- The inner half of a drone's folding arm, between the centre frame and the fold.
- Measured from its inner end, the neighbours are:
  - frame clamp, bore 30 mm, from 0 to 26 mm, with an M3 pin screw from above at 12 mm;
  - leg clamp, bore 30 mm, 12 mm wide, centred at 88 mm, with an M3 pin screw from above;
  - on half of the tubes, a mast's clamp ring, bore 30 mm, 5 mm wide, centred at 105 mm;
  - fold socket, bore 30.1 mm, from 122 mm to a stop at 148 mm, with a 3 mm rivet from above at 137 mm.
- Three leads run inside in loose turns and need a clear way of 24 mm.
- The rotor, 428 mm from the inner end, lifts with up to 60 N.
- Mass counts: the aircraft carries it on every flight.
- Spray mist outside. The shop can't work carbon fibre.
- 2,000 a year.

Bending decides this part. The worst place is the mouth of the frame clamp, where 60 N acts on a lever of 402 mm and gives 24 N m. A 30 x 28 mm tube has a section modulus of 639 mm³, so the stress is 38 MPa, well inside what 6061-T6 bears. The 1 mm wall keeps the piece at 36 g and leaves 28 mm for the leads.

Standard drawn tube needs only a saw, a drill jig and anodising. It is cut to 148 mm, the distance from the frame end to the socket's stop.

Three 3.1 mm holes at 12, 88 and 137 mm key the frame and leg clamps and the socket, so none of these can turn or creep if a clamp loosens. They go through the upper wall only, where the screws and the rivet enter. At the leg's hole the moment is 20 N m. Even with the stress tripled at its edge that makes 96 MPa.

CAD program (CadQuery, mm):

```python
"""Inner tube."""

import cadquery as cq

TUBE_D = 30
TUBE_BORE = 28
KEY_HOLE = 3.1
TUBE_R = TUBE_D / 2
INNER_FROM = 72
INNER_TO = 220
ROOT_PIN_X = 84
LEG_X = 160
FORK_RIVET_X = 209


def drilled(points, z, d, depth):
    """Holes that run along -z of each place."""
    return cq.Workplane("XY", origin=(0, 0, z)).pushPoints(points).circle(d / 2).extrude(-depth)


INNER_KEYS = [x - INNER_FROM for x in (ROOT_PIN_X, LEG_X, FORK_RIVET_X)]
length = INNER_TO - INNER_FROM
keys = INNER_KEYS

tube = (
    cq.Workplane("YZ")
    .circle(TUBE_R)
    .circle(TUBE_BORE / 2)
    .extrude(length)
    .cut(drilled([(x, 0) for x in keys], TUBE_R, KEY_HOLE, 4))  # rivets and screws' tips key the tube
)

result = tube
```
